On the lower front of a toy robot, right of the middle, sits a round black ornament that looks like a machined fitting and takes knocks when the robot falls forward onto things that lie about. A flat floor doesn't reach it, because the tyres, of 39 mm radius, keep it about 2.5 mm clear. Measured from the floor, the centreline and the vertical plane through the wheel axis, it sits on a horizontal drum of 31.5 mm radius whose axis is 38.3 mm up; toward the middle a panel stands about 32.7 mm ahead of the plane, and its edge runs from 17 mm out and 28 mm up to 25 mm out and 44 mm up. Two fore-and-aft holes of 2.15 mm lie 17.7 and 25.3 mm out, both 37 mm up, with inner flats 4.3 mm across at 30.2 mm ahead; a raised pad below ends 27.3 mm up, the drum ends 35 mm out, and the yearly need is 100,000.

The seat has a step, because half of it is drum and half is panel. I let the back of the part take up that step with 0.05 mm of air, so that the front can be a flat, true disc. It is 16 mm across, centred 21.5 mm out and 35.7 mm up, which keeps it just above the raised pad. Its face lies 34.9 mm ahead of the axle plane, 3.5 mm over the drum and 2.2 mm over the panel.

Black ABS is moulded in one piece, with the rings turned into the mould: a small recess in the middle and two grooves, 0.9 and 0.4 mm deep. Two 2 mm pegs, 7.6 mm apart, are heat-staked inside and keep the disc from turning.

Where the drum curves away at the lower edge, the part grows to about 5 mm thick. That costs cooling time and may sink a little, which I accept for an ornament this small.

The part in CadQuery (millimetres):

```python
"""Round fitting right."""

import math
import cadquery as cq

DRAFT = 1.0
SEAM_DRAFT = 2.5  # sculpted skins where they meet at a seam
END_DRAFT = 1.5  # their flat ends
GLUE_GAP = 0.05
PEG_D = 2.0
STAKE_HEAD = (3.8, 3.0, 1.1)


def two_sided(*rows):
    return tuple((-u, *rest) for u, *rest in rows[:0:-1]) + rows


PELVIS = two_sided((0, 5, 73.5, 32.6, 3.1), (12, 5, 73.5, 32.6, 3.0), (22, 5.3, 73.2, 32.8, 2.6), (32, 5.5, 72.2, 32.8, 2.25))
PELVIS_EDGE = ((17, 28), (25, 44))  # where the pelvis stands above the drum
DRUM_R, DRUM_X, DRUM_Z = 31.5, 35.0, 38.3
FITTING_AT, FITTING_D, FITTING_Y = (21.5, 35.7), 16, 34.9
STUDS = {(17.7, 37): 30.2, (25.3, 37): 30.2}  # place, and depth of the land


def tan(degrees):
    return math.tan(math.radians(degrees))


def polar(r, degrees):
    return r * math.cos(math.radians(degrees)), r * math.sin(math.radians(degrees))


def slopes(rows):
    rates = [[(q - p) / (b[0] - a[0]) for p, q in zip(a, b)] for a, b in zip(rows, rows[1:])]
    return [rates[0], *([2 * p * q / (p + q) if p * q > 0 else 0 for p, q in zip(a, b)] for a, b in zip(rates, rates[1:])), rates[-1]]


PELVIS_SLOPES = slopes(PELVIS)


def between(u):
    """The pelvis row at u, on curves through the given rows that never overshoot them."""
    rows = PELVIS
    u = min(max(u, rows[0][0]), rows[-1][0])
    k = min(sum(row[0] <= u for row in rows), len(rows) - 1) - 1
    step = rows[k + 1][0] - rows[k][0]
    t = (u - rows[k][0]) / step
    return [(1 - t) ** 2 * ((1 + 2 * t) * a + t * step * p) + t * t * ((3 - 2 * t) * b + (t - 1) * step * q)
            for a, b, p, q in zip(rows[k], rows[k + 1], PELVIS_SLOPES[k], PELVIS_SLOPES[k + 1])][1:]


def section(u, grow):
    """Middle, half width, depth, fullness and lean of a skin that is grown all round."""
    near = [(between(u + along), across) for along, across in (polar(grow, a) for a in range(0, 181, 10))]
    low, high, depth = (max(s * row[k] + across for row, across in near) for k, s in enumerate((-1, 1, 1)))
    half = (high + low) / 2
    return (high - low) / 2, half, depth, between(u)[3], min(tan(SEAM_DRAFT) * depth, half / 2)


def spaced(places, steps, count):
    """count places that lie at even steps along a curve."""
    run = [0]
    for step in steps:
        run.append(run[-1] + step)
    result = []
    for k in range(count):
        s = run[-1] * k / (count - 1)
        i = min(sum(r <= s for r in run), len(steps)) - 1
        result.append(places[i] + (places[i + 1] - places[i]) * (s - run[i]) / steps[i])
    return result


def arch(n, aspect):
    """Points at even steps over a half superellipse."""
    def point(t):
        return math.copysign(abs(math.cos(t)) ** (2 / n), math.cos(t)), round(abs(math.sin(t)), 12) ** (2 / n)

    turns = [math.pi * (1 - math.cos(k * math.pi / 200)) / 2 for k in range(201)]
    fine = [(v, h * aspect) for v, h in map(point, turns)]
    return [point(t) for t in spaced(turns, [math.dist(a, b) for a, b in zip(fine, fine[1:])], 15)]


def pelvis(grow=0.0):
    """A half body lofted through its rows; it reaches 1 mm past the seam, and its ends have draft."""
    first, last = PELVIS[0][0] - grow, PELVIS[-1][0] + grow
    fine = [first + (last - first) * k / 60 for k in range(61)]
    sizes = [section(u, grow)[1:3] for u in fine]
    steps = [math.hypot(fine[1] - first, max(abs(p - q) for p, q in zip(a, b))) for a, b in zip(sizes, sizes[1:])]
    wires = []
    for u in spaced(fine, steps, min(max(round(sum(steps) / 5), 7), 17)):
        middle, half, depth, n, lean = section(u, grow)
        shear = tan(END_DRAFT) * (1 - 2 * (u - first) / (last - first))

        def at(v, h):
            return cq.Vector(u + shear * h, -h, middle + v)

        points = [at((half - lean * h) * v, (depth + 1) * h - 1) for v, h in arch(n, (depth + 1) / half)]
        step = sum((a - b).Length for a, b in zip(points, points[1:])) / 14
        ends = [(at(-lean, way * (depth + 1)) - at(0, 0)).normalized() * step for way in (1, -1)]
        wires.append(cq.Wire.assembleEdges([
            cq.Edge.makeSpline(points, tangents=ends, parameters=list(range(15)), scale=False),
            cq.Edge.makeLine(points[-1], points[0]),
        ]))
    return cq.Workplane(obj=cq.Solid.makeLoft(wires))


def pelvis_edge(low=-0.8, high=45.0):
    """The raised part of the pelvis beside the fitting; its sloping edge narrows by the draft."""
    (u0, v0), (u1, v1) = PELVIS_EDGE
    wires = []
    for h in (low, high):
        inset = ((h - low) * tan(DRAFT) - GLUE_GAP) * math.hypot(u1 - u0, v1 - v0) / (v1 - v0)
        corners = [(0, v0), (u0 - inset, v0), (u1 - inset, v1), (0, v1)]
        wires.append(cq.Wire.makePolygon([cq.Vector(u, -h, v) for u, v in corners], close=True))
    return cq.Workplane(obj=cq.Solid.makeLoft(wires, True))


def profile_plane(at, depth):
    """Radii along x, heights out of the front of the body."""
    return cq.Workplane(cq.Plane(origin=(at[0], -depth, at[1]), xDir=(1, 0, 0), normal=(0, 0, -1)))


def stud(at, land, root):
    """A peg that is heat-staked to a head on the land inside its shell."""
    foot, top, high = STAKE_HEAD
    return (
        profile_plane(at, land)
        .polyline([(0, -high), (top / 2, -high), (foot / 2, 0), (PEG_D / 2, 0), (PEG_D / 2, root - land), (0, root - land)])
        .close()
        .revolve(360, (0, 0), (0, 1))
    )


r = FITTING_D / 2
fitting = (
    profile_plane(FITTING_AT, FITTING_Y)
    .moveTo(0, -0.5)
    .lineTo(0.8, -0.5)
    .lineTo(0.9, 0)
    .spline([(2.4, -0.2), (3.9, -0.9)], includeCurrent=True)
    .lineTo(4.5, -0.9)
    .lineTo(4.8, 0)
    .lineTo(5.8, 0)
    .lineTo(6, -0.4)
    .lineTo(6.5, -0.4)
    .lineTo(6.7, 0)
    .lineTo(r - 0.8, 0)
    .lineTo(r - 0.2, -0.7)
    .lineTo(r, -9)
    .lineTo(0, -9)
    .close()
    .revolve(360, (0, 0), (0, 1))
)

# The round lower body that reaches to the wheels
drum = cq.Workplane("YZ", origin=(0, 0, DRUM_Z)).circle(DRUM_R + GLUE_GAP).extrude(DRUM_X, both=True)

fitting = fitting.cut(drum).cut(pelvis(GLUE_GAP).intersect(pelvis_edge()))
for at, land in STUDS.items():
    fitting = fitting.union(stud(at, land, FITTING_Y - 1.2))

result = fitting.mirror("YZ")
```
